- Job: a cantilever that carries a plotter's pen head over the paper and guides it in a straight line.
- Datum: the cross beam's axis; distances run forward along the arm.
- Root: lies on a flat plate with M4 threads 24 mm before and behind the datum. The plate's front edge is at 32 mm.
- Head: three V-wheels, 24 mm across with 6 mm rims, run on the top and bottom with axles 20.35 mm from the arm's axis.
- Belt: 5 mm wide, standing on edge at mid-height, 6.1 to 7.5 mm from the axis on both sides. Its pulley's flange ends 42 mm behind the datum; the front idler's flange begins at 343 mm.
- Tip plate on top, with M4 screws at 323 and 334 mm.
- Loads: 80 N down at 362 mm. A 7 N head at up to 276 mm may bend it 0.2 mm.
- Squareness: within 0.5 mm over 210 mm.
- 2,000 a year, indoors.

One 20 x 20 mm V-slot extrusion in 6063-T6 gives wheel tracks above and below and belt channels at both sides. The 6.2 mm throats pass the 5 mm belt with 0.6 mm a side.

I is about 6,900 mm⁴. The head bends it 7 x 244³/(3 x 69,000 x 6,900) = 0.07 mm, and 80 N at 330 mm from the support gives about 40 MPa.

Sawn to 380 mm, it runs from 39 mm behind the datum to 341 mm ahead, which leaves 2 to 3 mm to the pulley and idler flanges.

Two holes are drilled at the root. They are 4.1 mm and M4 threads measure 3.84 to 3.98 mm, so the screws alone allow up to 0.26/48 x 210 = 1.1 mm out of square, which misses the 0.5 mm. A jig must hold the arm square to the cross beam while they are tightened. The slot's floor is 5.6 mm wide, too narrow for a 7 mm screw head, so a 7.5 mm counterbore down to the floor makes the seat. Black anodising finishes it.

The part in CadQuery (millimetres):

```python
"""Arm. The cross beam's axis is at y = 0 and forward is -y; z = 0 is the arm's own axis."""

import cadquery as cq


def grid(xs, ys):
    return [(x, y) for y in ys for x in xs]


def both(size, middle=0):
    return middle - size, middle + size


CELL, CORE_D, CELL_R = 20, 4.2, 1
MOUTH, SLOT_DEPTH = 4.6, 6.1
SLOT = [(MOUTH, 0), (3.1, 1.5), (3.1, 1.8), (5.5, 1.8), (5.5, 3.4), (2.8, SLOT_DEPTH)]
ARM_L = 380
ARM_BACK = 39
ARM_SCREWS, ARM_BORE = grid([0], both(24)), 7.5
ARM_HOLE = 4.1  # close on the M4 screws; a jig sets the arm square


def mirrored(half, face=0):
    """The corners of a symmetric section, from its half widths and depths."""
    return [(-w, face - d) for w, d in half] + [(w, face - d) for w, d in reversed(half)]


section = cq.Workplane("XZ", origin=(0, ARM_BACK, 0))
core = section.circle(CORE_D / 2).extrude(ARM_L)
slot = section.polyline(mirrored(SLOT, CELL / 2)).close().extrude(ARM_L)

arm = section.rect(CELL, CELL).extrude(ARM_L).edges("|Y").fillet(CELL_R).cut(core)
for angle in (0, 90, 180, 270):
    arm = arm.cut(slot.rotate((0, 0, 0), (0, 1, 0), angle))

arm = (
    arm.copyWorkplane(cq.Workplane("XY", origin=(0, 0, CELL / 2)))
    .pushPoints(ARM_SCREWS)
    .cboreHole(ARM_HOLE, ARM_BORE, SLOT_DEPTH)
)

result = arm
```
